Visible front cover of a floor robot's top, 100,000 a year. Datum: body centre on the deck's top face; y forward, z up.

- Matches the lid behind it: radius 155, top at z 5, lid edge at y 44.5.
- Button at (0, 109): 23 mm rounded square with bowed sides, moves vertically.
- Six deck sockets, Ø6.3 at their floor, z −6, each with a 3.3 hole: (±112, 64), (±69, 54.5), (±78, 106).
- Two lid hinge pins, Ø3 x 26, lie in open cradles at (±88, 59.5), axis z −1. They must not lift out.
- The lid's 14 mm wide necks come up behind the pins. Stop them with their upper face at z 1.4; the lid weighs about 150 g.
- Bumper rim: inner radius 156, top z 2.2. Stop it after 4 mm straight back, and after 3.4 mm along the 50° and 130° radii. Knocks carry 0.08 J.
- Indoors, wiped with a damp cloth.

This is a show surface that also has to shut in the hinge pins and stop both lid and bumper. ABS, injection moulded against a polished cavity, does it in one piece.

The plate is 2.5 mm thick, so its underside is 2.5 above the deck. Ribs of that height stand on the deck and carry a hand's pressure. They are 1.4 to 1.6 thick, well below the plate's thickness, to limit sink marks in the gloss.

Two ribs over each hinge pin leave 0.1 mm, so the pin turns but can't climb out. A cross rib behind each pin is notched to z 1.4, where the open lid's neck meets it. Ribs at the front edge end at the bumper's stroke limits: 152 from the centre at the front and 152.6 at the corners.

Six posts, 5.9 at the tip, enter the deck sockets and take screws from below, so none shows. The button's opening leaves 0.25 all round. The top edges have a 0.5 chamfer.

The part in build123d (millimetres):

```python
"""Front panel. Origin on the floor under the body's centre; the deck's top face is at z 76."""

from math import radians, tan
from build123d import *

WALL = 2.5
DRAFT = 1.0
FINE_DRAFT = 0.6
BOSS = 6.4
PILOT = 2.3
DECK = 76
HEIGHT = 81
UNDER_TOP = HEIGHT - WALL
TOP_R = 155
RIM_R = 156
SEAM_Y, SEAM_GAP = 45, 1
BUTTON_Y, BUTTON_SIZE, BUTTON_CORNER, BUTTON_BULGE = 109, 23, 6.5, 0.6
BUMPER_STROKE = 4
CORNER_ANGLES, CORNER_STROKE = (50, 130), 3.4  # a slanted knock ends on a corner stop
TONGUE_X = 41
HINGE_X, HINGE_Y, HINGE_Z, HINGE_WIDE, HINGE_PIN, HINGE_LONG = 88, SEAM_Y + 14.5, 75, 14, 3, 26
NECK_THICK = 4.8
PANEL_SCREWS, PANEL_BOSS_Z = [(112, 64), (69, 54.5), (78, 106)], 70


def both(points):
    """The points and their mirror images on the left."""
    return [(side * x, y) for side in SIDES for x, y in points]


def lean(height, draft=DRAFT):
    return height * tan(radians(draft))


def oblong(x0, x1, y0, y1, radius=0):
    face = Face(Wire.make_polygon([(min(x0, x1), y0), (max(x0, x1), y0), (max(x0, x1), y1), (min(x0, x1), y1)]))
    return face.fillet_2d(radius, face.vertices()) if radius else face


def prism(sketch, base, tip, draft=DRAFT, mode=Mode.ADD, radius=0):
    """The sketch at height base, drawn up or down to tip and narrowing by the draft; the radius rounds the edges at its tip."""
    solids = [Solid.extrude(f.moved(Pos(0, 0, base)), (0, 0, tip - base)) for f in sketch.faces()]
    if draft:
        neutral = Plane((0, 0, base), z_dir=(0, 0, tip - base))
        solids = [s.draft([f for f in s.faces() if abs(f.normal_at().Z) < 0.5], neutral, draft) for s in solids]
    if radius:
        solids = [s.fillet(radius, s.edges().filter_by_position(Axis.Z, tip - 0.01, tip + 0.01)) for s in solids]
    add(solids, mode=mode)


def pocket(sketch, mouth, floor, draft=DRAFT, radius=0):
    prism(sketch, mouth, floor, draft, Mode.SUBTRACT, radius)


def posts(points, diameter, base, tip, draft=FINE_DRAFT, mode=Mode.ADD):
    """Round posts of that diameter at their tip, widening toward the base."""
    high, radius = abs(tip - base), diameter / 2
    planes = [Plane((x, y, base), z_dir=(0, 0, 1 if tip > base else -1)) for x, y in points]
    add([Solid.make_cone(radius + lean(high, draft), radius, high, p) if draft else Solid.make_cylinder(radius, high, p) for p in planes], mode=mode)


def holes(points, diameter, mouth, floor, draft=0):
    posts(points, diameter, mouth, floor, draft, Mode.SUBTRACT)


SIDES = (1, -1)


def top_plan(radius, y0, y1, half=200):
    with BuildSketch() as plan:
        Circle(radius)
        add(oblong(-half, half, y0, y1), mode=Mode.INTERSECT)
    return plan.sketch


def button_plan(grow):
    """A rounded square with gently bowed sides."""
    half = BUTTON_SIZE / 2 + grow
    corner = half - 2.4 * BUTTON_BULGE
    with BuildSketch() as plan:
        with BuildLine():
            for turn in range(0, 360, 90):
                ThreePointArc(*(Vector(p).rotate(Axis.Z, turn) for p in ((corner, -corner), (half, 0), (corner, corner))))
        make_face()
        fillet(plan.vertices(), BUTTON_CORNER + grow)
    return plan.sketch


with BuildPart() as part:
    prism(top_plan(TOP_R, SEAM_Y + SEAM_GAP / 2, 200), UNDER_TOP, HEIGHT, 0)
    pocket(button_plan(0.25).moved(Pos(0, BUTTON_Y)), UNDER_TOP, HEIGHT, 0)
    chamfer(part.edges().group_by(Axis.Z)[-1], 0.5)
    # Ribs that stand on the deck, and those that shut the hinge pins in
    with BuildSketch() as ribs:
        add(top_plan(TOP_R - 6, SEAM_Y + 6, 200))
        add(top_plan(TOP_R - 7.4, SEAM_Y + 7.4, 200), mode=Mode.SUBTRACT)
        with Locations(*both([(HINGE_X, HINGE_Y)])):
            Rectangle(HINGE_WIDE + 3, 30, mode=Mode.SUBTRACT)
        with Locations(*both([(TONGUE_X, 96)])):
            Rectangle(1.6, 80)
    prism(ribs.sketch, UNDER_TOP, DECK, 0)
    with Locations(*both([(HINGE_X + x, HINGE_Y) for x in (2.5 - HINGE_LONG / 2, HINGE_LONG / 2 - 2.5)])):
        prism(oblong(-0.8, 0.8, -12, 20), UNDER_TOP, HINGE_Z + HINGE_PIN / 2 + 0.1, 0)
    # Stops of the open lid, braced toward the screws on both sides
    with Locations(*both([(HINGE_X, HINGE_Y)])):
        prism(oblong(-HINGE_LONG, HINGE_LONG, -12, -10.6), UNDER_TOP, DECK, 0)
        pocket(oblong(-HINGE_WIDE / 2 - 1.5, HINGE_WIDE / 2 + 1.5, -13, -10), DECK, HINGE_Z + NECK_THICK / 2, 0)
    # Stops that meet the bumper's rim at the end of its stroke
    with BuildSketch() as stops:
        with Locations((0, TOP_R), *both([(TONGUE_X, TOP_R)])):
            Rectangle(1.6, 40)
        with Locations((0, -BUMPER_STROKE)):
            Circle(RIM_R, mode=Mode.INTERSECT)
        with Locations(*(Rot(0, 0, a) for a in CORNER_ANGLES)):
            add(oblong(TOP_R - 20, RIM_R - CORNER_STROKE, -0.8, 0.8))
    prism(stops.sketch, UNDER_TOP, DECK, 0)
    posts(both(PANEL_SCREWS), BOSS - 0.5, UNDER_TOP, PANEL_BOSS_Z, DRAFT)
    holes(both(PANEL_SCREWS), PILOT, PANEL_BOSS_Z, UNDER_TOP - 0.5)

result = part.part
```
